A holding brake inside a servo motor clamps two thin discs. Their torque has to reach the motor's shaft through the part wanted here.

- Shaft: a ground seat of 17.04 mm diameter, 12 mm long, that ends at a 21 mm shoulder. It has no keyway.
- Discs: hexagonal holes, 25.1 mm across flats. Measured from the shoulder they lie between 2.5 and 4.5 mm and between 6 and 8 mm. They must slide freely along the axis and never leave the part.
- The brake's body leaves a 31 mm bore around it.
- Torque: 15 N m, either way, without slip or loose pieces.
- It runs dry, at up to 4,500 rpm, in the warm tail of the motor.

One goes into each of 3,000 motors a year.

Drawn C45 hexagon bar comes with the flats that the discs need, so the hub is only sawn, faced, chamfered and bored. At 25 mm across flats it leaves the discs 0.1 mm of play. Its corners, 28.9 mm across, clear the 31 mm bore.

With no keyway, a press fit carries the torque. The bore is 17 mm, 0.04 mm under the shaft. That gives about 130 MPa of pressure, and with a friction of 0.12 over 11 mm of grip it holds 78 N m. With both pieces at the loose end of their tolerances about 30 N m remains, twice the brake's torque.

The length of 12 mm uses the whole seat. The discs keep 2.5 mm of hub on one side and 4 mm on the other, so they can't slide off. The end corners are turned off at 30° to help the discs on, and the bore has 0.5 mm chamfers for pressing.

The model, in FreeCAD:

```python
"""Brake hub."""

import FreeCAD as App
import Part
from FreeCAD import Vector
from math import cos, radians, sin, tan

EDGE = 0.5
HUB_FLATS = 25
HUB_BORE = 17
HUB_L = 12


def prism(outline, z0, z1):
    face = Part.Face(Part.makePolygon(outline + outline[:1]))
    face.translate(Vector(0, 0, z0))
    return face.extrude(Vector(0, 0, z1 - z0))


def turned(*outline):
    """Revolves an outline of (diameter, z) about the z axis."""
    # drawn towards +y, so that the seam meets the middle of a flat
    points = [Vector(0, d / 2, z) for d, z in outline]
    section = Part.Face(Part.makePolygon(points + points[:1]))
    return section.revolve(Vector(0, 0, 0), Vector(0, 0, 1), 360)


def hex_outline(flats):
    radius = flats / 2 / cos(radians(30))
    return [Vector(radius * cos(radians(a)), radius * sin(radians(a)), 0) for a in range(0, 360, 60)]


# A hexagon with its corners turned off at 30 degrees.
corners = HUB_FLATS / cos(radians(30)) + 0.1
drop = (corners - HUB_FLATS) / 2 * tan(radians(30))

# the bore and its chamfers are part of the turned outline
blank = turned(
    (HUB_BORE + 2 * EDGE, 0),
    (HUB_FLATS, 0),
    (corners, drop),
    (corners, HUB_L - drop),
    (HUB_FLATS, HUB_L),
    (HUB_BORE + 2 * EDGE, HUB_L),
    (HUB_BORE, HUB_L - EDGE),
    (HUB_BORE, EDGE),
)
hub = blank.common(prism(hex_outline(HUB_FLATS), 0, HUB_L))

result = hub
Part.show(result)
```
